- Closes the drive end of a servo motor, carries its front bearing and bolts it to the machine. Stations run rearward from the flange face.
- Machine: IEC FF165, 130 j6 spigot 3.5 high, four M10 bolts on a 165 circle at 45°, put in from behind.
- Bearing 62 x 16 at stations 14 to 30, held both ways. It takes 1,275 N across the axis.
- Shaft seal 30 x 47 x 7, fitted from the front. A shaft circlip just ahead of the bearing goes on through its seat.
- Housing from station 57: 145 square over its fins (eight grooves a side, pitch 7), bore 120. Four M8 tie bolts on radius 77 at 45° end at station 41. A 4 mm dowel at (30, -61) sets the angle.
- Windings begin at station 50, between radii 38 and 54.
- Peak torque 45 N m; dust and splashes, IP64; sheds heat.
- 3,000 a year.

Fins on all four sides and a deep room behind the flange call for a casting. At 3,000 a year I choose A356, gravity cast in a die with four slides, then turned from both ends so that spigot, bearing seat and register run true.

The flange is 145 square and 10 thick. A 5 mm web joins it to the hub, and eight ribs stiffen the web under the bearing load. They stop at station 27, well short of the windings. The bearing rests on a shoulder at station 14, and a 65 mm groove behind it takes a circlip.

A 119.96 mm register centres the housing and carries an O-ring groove. The dowel hole is 4.2 mm, so the dowel sets only the angle. The corner lugs start at station 41 and give the M8 bolts 16 mm of thread, twice their diameter, as aluminium needs. The cast grooves are up to 10.5 deep with 3° draft, and the fins sink 6.5 mm toward the flange.

CAD program (CadQuery, mm):

```python
"""Front shield."""

import math
import cadquery as cq

FLANGE, FLANGE_T, FLANGE_R = 145, 10, 12
PCD, FLANGE_HOLE = 165, 11.5
SPIGOT_D, SPIGOT_H = 130, 3.5  # IEC 60072 FF165, j6
RECESS_D, RECESS_FLOOR, NOSE_D = 96, 5, 56
FRONT_L = 57
TUBE_R = 66
FIN_TOP, FIN_PITCH, GROOVES, GROOVE_W = 72.5, 7, 8, 3.8
CAST_GROOVE_DEPTH = 10.5
FIN_DRAFT = 3
FIN_DROP = 6.5  # the fins sink by this from the housing toward the flange
RIB_EDGE, CHANNEL_FLOOR = 33.5, 54
LIP_IN, LIP_OUT, LIP_TOP, LIP_GROOVE, CORNER_FACE = 44.5, 52, 72, 2, 67
TIE_R = 77
TIE_D = 8
FRONT_LUG = 16
FRONT_REGISTER = 120
REGISTER_L = 4.5
REGISTER_PLAY = 0.04
RING_GROOVE_W = 2.1
RING_GROOVE_DEPTH = 1.25
RING_GROOVE_AT = 1.1
DOWEL_D = 4
DOWEL_DEPTH = 6
DOWEL_AT = (30, -61)
DOWEL_PLAY = 0.2
STOCK, LEAD_IN = 1.2, 0.5
FRONT_BEARING, FRONT_BEARING_AT = (30, 62, 16), 14  # 6206, fixed
SEAL = (30, 47, 7)
SEAL_AT = 2
SEAL_STOP_D = 43
BORE_CLIP = (65, 2, 2.15)
FRONT_HUB_END, FRONT_RELIEF_D, FRONT_RELIEF_L = 37, 55, 2


def tan(degrees):
    return math.tan(math.radians(degrees))


def polar(r, degrees):
    return r * math.cos(math.radians(degrees)), r * math.sin(math.radians(degrees))


def mirrored(points):
    """A half outline followed by its mirror image about the second axis."""
    return points + [(-p[0], *p[1:]) for p in reversed(points)]


def diagonals(r):
    return [polar(r, 45 + 90 * k) for k in range(4)]


def outline(points, plane="XY"):
    """A closed wire through points (u, v), or (u, v, corner radius)."""
    corners = []
    for before, point, after in zip(points[-1:] + points[:-1], points, points[1:] + points[:1]):
        corner = cq.Vector(*point[:2])
        if len(point) == 2:
            corners.append([corner])
            continue
        radius = point[2]
        u = (cq.Vector(*before[:2]) - corner).normalized()
        v = (cq.Vector(*after[:2]) - corner).normalized()
        half = u.getAngle(v) / 2
        reach = radius / math.tan(half)
        middle = (u + v).normalized() * (radius / math.sin(half) - radius)
        corners.append([corner + u * reach, corner + middle, corner + v * reach])

    last = corners[-1][-1]
    wire = cq.Workplane(plane).moveTo(last.x, last.y)
    for first, *arc in corners:
        wire = wire.lineTo(first.x, first.y)
        if arc:
            wire = wire.threePointArc(*[(p.x, p.y) for p in arc])
    return wire.close()


def revolved(points):
    """A half section (radius, z), revolved about Z."""
    return outline(points, "XZ").revolve(360, (0, 0, 0), (0, 1, 0))


def dowel_hole():
    """In a shield: the register centres, and the dowel only clocks."""
    r, depth = (DOWEL_D + DOWEL_PLAY) / 2, DOWEL_DEPTH + 1
    return revolved([(0, 0), (r, 0), (r, -depth), (0, -depth - r * tan(31))])


def fin_points(depth, foot=44):
    """One side's fins between two heavy ribs, in order from right to left."""
    lean = tan(FIN_DRAFT)
    half = [(RIB_EDGE + (FIN_TOP - foot) * tan(2), foot), (RIB_EDGE, FIN_TOP, 1)]
    for k in range(GROOVES // 2):
        x, top, root = (GROOVES / 2 - 0.5 - k) * FIN_PITCH, GROOVE_W / 2, GROOVE_W / 2 - depth * lean
        half += [(x + top, FIN_TOP, 1), (x + root, FIN_TOP - depth, 1), (x - root, FIN_TOP - depth, 1), (x - top, FIN_TOP, 1)]
    return mirrored(half)


def corner_points():
    """A corner rib: a slanted face between two lips, on a foot that floors the channels beside it."""
    half = [
        (RIB_EDGE - 2, CHANNEL_FLOOR - 2), (RIB_EDGE - 2, CHANNEL_FLOOR), (LIP_IN - (LIP_TOP - CHANNEL_FLOOR) * tan(2), CHANNEL_FLOOR, 2),
        (LIP_IN, LIP_TOP, 1), (LIP_OUT, LIP_TOP, 1), (LIP_OUT + 0.3, CORNER_FACE + LIP_GROOVE - 0.3, 1)]
    return half + [(p[1], p[0], *p[2:]) for p in reversed(half)]


def shield_fins(start, joint, end):
    """One side's cast fins, from z = start to end; they meet the housing's at z = joint and sink away from it."""
    sink = -FIN_DROP / (end - joint)
    way = cq.Vector(0, sink * (end - start), end - start)
    profile = outline(fin_points(CAST_GROOVE_DEPTH), cq.Plane.XY((0, sink * (start - joint), start)))
    return cq.Workplane(obj=cq.Solid.extrudeLinear(profile.val(), [], way))


def shield_lug(profile):
    """A corner lug: the corner rib's outline, cut to a side view (distance along the diagonal, z)."""
    side = outline(profile, cq.Plane((0, 0, 0), (1, 1, 0), (1, -1, 0))).extrude(RIB_EDGE, both=True)
    return outline(corner_points()).extrude(2 * FRONT_L, both=True).intersect(side)


def register_profile(d, face, way):
    """A shield's joint face and register with its O-ring groove, from the rim in; way is the side that it stands on."""
    r, root = (d - REGISTER_PLAY) / 2, d / 2 - RING_GROOVE_DEPTH
    steps = [(FLANGE, 0), (r, 0), (r, RING_GROOVE_AT), (root, RING_GROOVE_AT), (root, RING_GROOVE_AT + RING_GROOVE_W), (r, RING_GROOVE_AT + RING_GROOVE_W),
             (r, REGISTER_L - LEAD_IN), (r - LEAD_IN, REGISTER_L)]
    return [(radius, face + way * z) for radius, z in steps]


FRONT_BEARING_END = FRONT_BEARING_AT + FRONT_BEARING[2]
SEAL_END = SEAL_AT + SEAL[2]
SEAL_SEAT = [(SEAL[1] / 2 + LEAD_IN, SEAL_AT), (SEAL[1] / 2, SEAL_AT + 1), (SEAL[1] / 2, SEAL_END), (SEAL_STOP_D / 2, SEAL_END)]
FRONT_SEAT = [
    (FRONT_BEARING[1] / 2 + LEAD_IN, FRONT_HUB_END), (FRONT_BEARING[1] / 2, FRONT_HUB_END - 1), (FRONT_BEARING[1] / 2, FRONT_BEARING_AT), (FRONT_RELIEF_D / 2, FRONT_BEARING_AT),
    (FRONT_RELIEF_D / 2, FRONT_BEARING_AT - FRONT_RELIEF_L), (SEAL_STOP_D / 2, FRONT_BEARING_AT - FRONT_RELIEF_L), (SEAL_STOP_D / 2, SEAL_END)]
FLANGE_FACE = [(SPIGOT_D / 2 - LEAD_IN, -SPIGOT_H), (SPIGOT_D / 2, LEAD_IN - SPIGOT_H), (SPIGOT_D / 2, 0), (FLANGE, 0)]


def lug_cores():
    """Pins of the die that core out the feet of the front lugs.."""
    return (
        cq.Workplane("XY", origin=(0, 0, FRONT_L + STOCK))
        .polarArray(TUBE_R + 0.5, 45, 360, 4)
        .slot2D(10, 6, 90)
        .extrude(-13, taper=2.8)
    )


def front_hollows():
    """What the two die halves keep free in the front shield: the recess, the bore, and the ribbed room round the hub."""
    nose, end, floor = -SPIGOT_H - STOCK, FRONT_L + REGISTER_L + STOCK, RECESS_FLOOR + 5
    seal, seat, stop = (d / 2 - STOCK for d in (SEAL[1], FRONT_BEARING[1], SEAL_STOP_D))
    hub, shoulder = FRONT_BEARING[1] / 2 + 4.4, FRONT_BEARING_AT + STOCK
    hollows = revolved([
        (0, nose), (RECESS_D / 2, nose), (RECESS_D / 2 - 0.3, -1), (RECESS_D / 2 - 5, RECESS_FLOOR, 4), (NOSE_D / 2 + 2, RECESS_FLOOR, 2), (NOSE_D / 2, SEAL_AT, 1),
        (seal, SEAL_AT), (seal - 0.4, SEAL_END - STOCK), (stop - 0.4, SEAL_END - STOCK), (stop, shoulder), (seat - 0.8, shoulder), (seat, FRONT_HUB_END),
        (hub, FRONT_HUB_END), (hub + 0.9, floor, 2), (54.5, floor, 3), (56.4, end), (0, end)])
    ribs = (
        cq.Workplane("XY", origin=(0, 0, floor - 1))
        .polarArray(46, 22.5, 360, 8)
        .rect(26, 4.8)
        .extrude(18, taper=2.5)
    )
    return hollows.cut(ribs).union(lug_cores())


def front_casting():
    """The front shield as it leaves the die, with stock on its faces and seats."""
    face, joint, nose, end = -STOCK, FRONT_L + STOCK, -SPIGOT_H - STOCK, FRONT_L + REGISTER_L + STOCK
    spigot, register, lug = SPIGOT_D / 2 + STOCK, FRONT_REGISTER / 2 + STOCK, FRONT_L - FRONT_LUG
    shield = (
        cq.Workplane("XY", origin=(0, 0, face))
        .rect(FLANGE, FLANGE)
        .extrude(FLANGE_T + 3)
        .edges("|Z")
        .fillet(FLANGE_R)
        .intersect(revolved([(0, face), (100, face), (100, FLANGE_T - 0.4), (0, FLANGE_T + 1.8)]))  # draft for the slides
        .union(revolved([
            (0, nose), (spigot - 0.2, nose), (spigot, face), (spigot, FLANGE_T - 1), (60.5, FLANGE_T + 4), (63, FRONT_L - 8), (TUBE_R, FRONT_L - 3), (TUBE_R, joint),
            (register, joint), (register - 0.25, end), (0, end)]))
    )
    corner = shield_lug([(56, lug - 1), (TIE_R + 4.5, lug, 2), (89, FRONT_L - 3), (89, joint), (56, joint)])
    fins = shield_fins(joint, FRONT_L, FLANGE_T - 1)
    for feature in (corner, fins):
        for k in range(4):
            shield = shield.union(feature.rotate((0, 0, 0), (0, 0, 1), 90 * k))
    return shield.cut(front_hollows())


flange_holes = cq.Workplane("XY").pushPoints(diagonals(PCD / 2)).circle(FLANGE_HOLE / 2).extrude(FLANGE_T + 2)
tie_holes = cq.Workplane("XY", origin=(0, 0, FRONT_L)).pushPoints(diagonals(TIE_R)).circle(TIE_D / 2).extrude(-FRONT_LUG - 2)
clip_groove = cq.Workplane("XY", origin=(0, 0, FRONT_BEARING_END)).circle(BORE_CLIP[0] / 2).extrude(BORE_CLIP[2])

shield = (
    front_casting()
    .cut(revolved([(0, -10), (0, -SPIGOT_H), *FLANGE_FACE, (FLANGE, -10)]))
    .cut(revolved([*register_profile(FRONT_REGISTER, FRONT_L, 1), (0, FRONT_L + REGISTER_L), (0, FRONT_L + 10), (FLANGE, FRONT_L + 10)]))
    .cut(revolved([(0, SEAL_AT), *SEAL_SEAT, *FRONT_SEAT[-2::-1], (0, FRONT_HUB_END)]))
    .cut(clip_groove)
    .cut(flange_holes)
    .cut(tie_holes)
    .cut(dowel_hole().translate((*DOWEL_AT, FRONT_L)))
)

result = shield
```
